- Drives a carriage along a rack. Datum: the gearbox's flange, measured down its shaft.
- Shaft: 28 across down to 12, then 22 j6 down to 48; key 6 × 6 × 28, ending 4 from the tip; M8 centre thread. The pinion is held by an end washer, 28 × 8.
- Rack: 24 wide, from 34 to 58 down; module 2, 20°, right-handed helix of 19.53°, pitch 6.667 along the rack.
- The shaft gives 21.5 N m after losses, at 300 rpm. The carriage needs 800 N and 750 mm/s; peak thrust is 2442 N.
- Play between teeth: 0.03 to 0.10.
- It must pass through an opening 64 wide.
- Greased by a felt; two shifts a day; 300 a year.

Speed needs at least 23 teeth and thrust allows at most 25. With 25, the pinion gives 166.7 mm a turn, 833 mm/s and 810 N, and its tips, 57 across, pass the opening. The teeth are left-handed to suit the rack and thinned for 0.08 of backlash.

They are 26 wide. Both ends are turned back towards the tips, yet at the pitch circle they still cover the rack's 24.

The hub, 44 across, brings the length to 47, so that it seats on the shaft's 28 mm shoulder. From below, a pocket 30 wide and 10 deep takes the washer. About 9 of steel remains between pocket and tooth roots.

31CrMoV9 is turned, broached, hobbed and nitrided. Nitriding hardly distorts the teeth, so only bore and seat are ground afterwards. The bore is 0.025 tight on the shaft. At 250 °C it opens by about 0.06 and slides on.

The part in CadQuery (millimetres):

```python
"""Pinion. Stands on its toothed end; its keyway, and at half the face width a tooth, lie on +x."""

import math
import cadquery as cq

LEAD_IN = 0.5  # chamfer on shaft ends and at the mouths of fits
CARRIAGE_T = 20
RECESS_DEEP = 4
SEAT_Z = 52
BLOCK_H = 33
MODULE, TEETH, PRESSURE_ANGLE = 2, 25, 20
TOOTH_PITCH = 20 / 3  # along the rack
HELIX = math.degrees(math.acos(math.pi * MODULE / TOOTH_PITCH))
LEAN = math.tan(math.radians(HELIX))
FLANK = math.tan(math.radians(PRESSURE_ANGLE)) / math.cos(math.radians(HELIX))  # slope in the plane of rotation
ADDENDUM, DEDENDUM = MODULE, 1.25 * MODULE
BACKLASH = 0.08
LEAD = TEETH * TOOTH_PITCH
PITCH_R = LEAD / (2 * math.pi)
RACK_H = 24
RACK_Z = 55
PINION_FACE, PINION_HUB_D, PINION_POCKET_D = 26, 44, 30
PINION_HUB_R, PINION_POCKET_R = 1.2, 0.8
PINION_RELIEF_W, PINION_RELIEF_H = 5, 1.5  # both ends of the teeth are turned back from root to tip
PINION_DRAW = 1  # the hub's seat stands past the shaft's end
PINION_SHRINK = 0.025  # bore P6 on the j6 shaft
KEY_W = 6
KEY_HUB_DEEP = 2.8
PLATE_T = 12
OUTPUT_D = 22
OUTPUT_L = 48
JOURNAL_OUT = 12
CARRIAGE_Z = SEAT_Z + BLOCK_H
TABLE_Z = CARRIAGE_Z + CARRIAGE_T
PLATE_Z = TABLE_Z - RECESS_DEEP
GEARBOX_Z = PLATE_Z + PLATE_T
PINION_BORE = OUTPUT_D - PINION_SHRINK
PINION_Z = RACK_Z + (RACK_H - PINION_FACE) / 2
PINION_L = GEARBOX_Z - JOURNAL_OUT - PINION_Z
PINION_POCKET_DEEP = GEARBOX_Z - OUTPUT_L - PINION_DRAW - PINION_Z


def rim(body, *circles):
    """The round edges of each given radius and height."""
    return body.edges("%CIRCLE").filter(
        lambda edge: any(abs(edge.radius() - radius) + abs(edge.arcCenter().z - z) < 1e-3 for radius, z in circles)
    )


def helical_gear(teeth, face, backlash, hand):
    """Involute teeth that stand on z = 0, at half the face width one of them on +x; hand is 1 for right and -1 for left."""
    pressure, pitch_r = math.atan(FLANK), teeth * TOOTH_PITCH / (2 * math.pi)
    base_r, root_r, tip_r = pitch_r * math.cos(pressure), pitch_r - DEDENDUM, pitch_r + ADDENDUM
    at_base = (TOOTH_PITCH / 2 - backlash) / (2 * pitch_r) + FLANK - pressure
    at_root = at_base + (base_r - root_r) / root_r  # where the root fillet ends
    rolls = [math.sqrt((tip_r / base_r) ** 2 - 1) * k / 6 for k in range(7)]
    flank = [(base_r * math.hypot(1, t), at_base - t + math.atan(t)) for t in rolls]
    step, twist = 2 * math.pi / teeth, hand * math.degrees(face * LEAN / pitch_r)

    def polar(r, angle):
        return cq.Vector(r * math.cos(angle), r * math.sin(angle), 0)

    edges = []
    for middle in (k * step for k in range(teeth)):
        for side in (-1, 1):
            edges.append(
                cq.Edge.makeTangentArc(
                    polar(base_r, middle + side * at_base),
                    polar(-1, middle + side * at_base),
                    polar(root_r, middle + side * at_root),
                )
            )
            edges.append(cq.Edge.makeSpline([polar(r, middle + side * half) for r, half in flank]))
        edges.append(cq.Edge.makeThreePointArc(*[polar(tip_r, middle + side * flank[-1][1]) for side in (-1, 0, 1)]))
        edges.append(cq.Edge.makeThreePointArc(*[polar(root_r, middle + turn) for turn in (at_root, step / 2, step - at_root)]))

    return (
        cq.Workplane("XY")
        .newObject([cq.Wire.assembleEdges(edges)])
        .toPending()
        .twistExtrude(face, twist)
        .rotate((0, 0, 0), (0, 0, 1), -twist / 2)
    )


teeth = helical_gear(TEETH, PINION_FACE, BACKLASH, -1)
bore, pocket, hub, tip = PINION_BORE / 2, PINION_POCKET_D / 2, PINION_HUB_D / 2, PITCH_R + ADDENDUM

# relief on both ends of the teeth
pinion = teeth
for z in (0, PINION_FACE):
    relief = (
        cq.Workplane("XZ")
        .polyline([
            (tip - PINION_RELIEF_W, z),
            (tip + PINION_RELIEF_W, z - 2 * PINION_RELIEF_H),
            (tip + PINION_RELIEF_W, z + 2 * PINION_RELIEF_H),
        ])
        .close()
        .revolve(360, (0, 0, 0), (0, 1, 0))
    )
    pinion = pinion.cut(relief)

pinion = pinion.union(cq.Workplane("XY", origin=(0, 0, PINION_FACE)).circle(hub).extrude(PINION_L - PINION_FACE))
pinion = rim(pinion, (hub, PINION_FACE)).fillet(PINION_HUB_R)

# the bore 22 P6, and the pocket for the washer
pinion = pinion.cut(
    cq.Workplane("XY").circle(bore).extrude(PINION_L).union(cq.Workplane("XY").circle(pocket).extrude(PINION_POCKET_DEEP))
)
pinion = rim(pinion, (pocket, PINION_POCKET_DEEP)).fillet(PINION_POCKET_R)
pinion = rim(pinion, (pocket, 0), (bore, PINION_L), (hub, PINION_L)).chamfer(LEAD_IN)

# keyway DIN 6885
pinion = pinion.cut(
    cq.Workplane("XY").box(OUTPUT_D / 2 + KEY_HUB_DEEP, KEY_W, PINION_L, centered=(False, True, False))
)

result = pinion
```
